- This is the walking surface of a rail-borne camera car. People step on it in shoes and lift the car by its rim.
- Datum: middle of the deck, x across, y to the rear.
- It lies on a tube frame of 770 × 1,000 mm. The edge tubes are 25 mm wide. Cross tubes 25 mm wide lie at y = −210, 0 and 210, and 40 mm wide at y = ±420.
- Two handle sockets, 28 mm across, rise through it at (±220, 457.5).
- It must offer M5 threads for two thumb screws at (194, −380) and (290, −380).
- A 3 mm lead passes through at (296, −294) and must not chafe.
- Load: 1,000 N from one foot between cross tubes. The whole car has to stay liftable, so aim below 8 kg.
- Dry, dusty use. 200 a year.

The widest gap between cross tubes is 185 mm. A 200 mm wide strip of 3 mm plate, held at both sides, sees 1,000 × 185/8 = 23 N m, or 77 MPa. 5052-H32 carries that easily, and the plate weighs about 6.2 kg. Steel of that thickness would weigh 18 kg.

Shoes need grip, so bars of 42 × 4 mm are embossed 1.2 mm high, in groups of four that lie crosswise to their neighbours. A turret punch raises them and makes the holes with small standard tools. Bars that would come close to a hole are left out, so rivets and nuts sit flat.

There are 22 rivet holes of 4.1 mm over the frame, two of 31 mm round the sockets, two of 7 mm for M5 rivet nuts, and one of 12 mm for a grommet. The rim is chamfered 0.5 mm above and below for the hands.

CAD program (build123d, mm):

```python
"""Tread plate."""

import math
from build123d import *

DECK_W, DECK_L, DECK_FRONT = 770, 1000, 810
FRAME_W = 25
RIB_YS = (-210, 0, 210)  # cross ribs; the deck sags 1.8 mm under 200 kg
TREAD_T = 3
TREAD_EDGE = 0.5  # its sheared rim is broken above and below, where hands lift the car
BAR_L, BAR_W, BAR_H, BAR_PITCH, BARS = 42, 4, 1.2, 15, 4  # raised bars; embossed, not rolled
TREAD_STEP, TREAD_COLUMNS, TREAD_ROWS = 42, 8, 10  # groups of bars, each way from the middle
RIVET_HOLE = 4.1  # the welded frame is drilled through the holes of the tread plate
SIDE_RIVETS, END_RIVETS, RIB_RIVETS = (-378, -126, 126, 378), (-290, -100, 100, 290), (-126, 126)
RIVET_NUT = {4: (6, 9, 8.7, 4.5), 5: (7, 10, 9.8, 5.5)}  # hole, head, length as set, thread
DECK_GROMMET, DECK_GROMMET_HOLE = (296, 1016), 12  # for the far sensor's lead
CAR_Y = DECK_FRONT + DECK_L / 2
SIDE_X, END_Y = (DECK_W - FRAME_W) / 2, (DECK_L - FRAME_W) / 2
DECK_RIVETS = [(s * SIDE_X, y) for s in (-1, 1) for y in SIDE_RIVETS] + [(x, s * END_Y) for s in (-1, 1) for x in END_RIVETS] + [(x, y) for y in RIB_YS for x in RIB_RIVETS]
HANDLE_W = 440
SOCKET_HOLE = 31
SOCKET_FOOT = 35
SOCKET_Y = DECK_L / 2 - FRAME_W - SOCKET_FOOT / 2


def polar(r, degrees):
    return r * math.cos(math.radians(degrees)), r * math.sin(math.radians(degrees))


CARRIER_SCREWS = [(194, 930), (290, 930)]
UP, DOWN = (Align.CENTER, Align.CENTER, Align.MIN), (Align.CENTER, Align.CENTER, Align.MAX)
CUT = Mode.SUBTRACT


def drilled(d, deep, lead_in=0):
    Cylinder(d / 2, deep, align=DOWN, mode=CUT)
    if lead_in:
        Cone(d / 2, d / 2 + lead_in, lead_in, align=DOWN, mode=CUT)


TREAD_HOLES = {
    RIVET_HOLE: DECK_RIVETS,
    SOCKET_HOLE: [(-HANDLE_W / 2, SOCKET_Y), (HANDLE_W / 2, SOCKET_Y)],
    RIVET_NUT[5][0]: [(x, y - CAR_Y) for x, y in CARRIER_SCREWS],
    DECK_GROMMET_HOLE: [(DECK_GROMMET[0], DECK_GROMMET[1] - CAR_Y)],
}


def bar_to_point(x, y, angle, point):
    (ux, uy), dx, dy = polar(1, angle), point[0] - x, point[1] - y
    return math.hypot(max(abs(dx * ux + dy * uy) - BAR_L / 2, 0), max(abs(dx * uy - dy * ux) - BAR_W / 2, 0))


def tread_bars():
    """Middle and direction of each raised bar; neighbouring groups lie crosswise, and none comes near a hole."""
    for i in range(-TREAD_COLUMNS, TREAD_COLUMNS + 1):
        for j in range(-TREAD_ROWS, TREAD_ROWS + 1):
            if (i + j) % 2 == 0:
                angle = 45 if i % 2 else 135
                for k in range(BARS):
                    dx, dy = polar((k - (BARS - 1) / 2) * BAR_PITCH, angle + 90)
                    x, y = i * TREAD_STEP + dx, j * TREAD_STEP + dy
                    if all(bar_to_point(x, y, angle, at) > d / 2 + BAR_H + 1.5 * TREAD_T for d, places in TREAD_HOLES.items() for at in places):
                        yield x, y, angle


with BuildPart() as bar:
    with BuildSketch():
        Rectangle(BAR_L + 2 * BAR_H, BAR_W + 2 * BAR_H)
    extrude(amount=BAR_H, taper=45)
with BuildPart() as blank:
    Box(DECK_W, DECK_L, TREAD_T, align=UP)
    chamfer(blank.edges().filter_by(Plane.XY), TREAD_EDGE)
    for d, places in TREAD_HOLES.items():
        with Locations(*[(x, y, TREAD_T) for x, y in places]):
            drilled(d, TREAD_T)
root, *crown = bar.faces().sort_by(Axis.Z)
plain, *rims, _ = blank.faces().sort_by(Axis.Z)
spots = [Location((x, y, 0), angle) for x, y, angle in tread_bars()]
flat = Face(plain.outer_wire(), [*plain.inner_wires(), *[root.outer_wire().moved(s) for s in spots]])
underside = [flat, *[face.moved(s) for s in spots for face in crown]]
top = [face.moved(Pos(0, 0, TREAD_T)) for face in underside]
with BuildPart() as plate:
    add(Solid(Shell(underside + top + rims)), clean=False)

result = plate.part
```
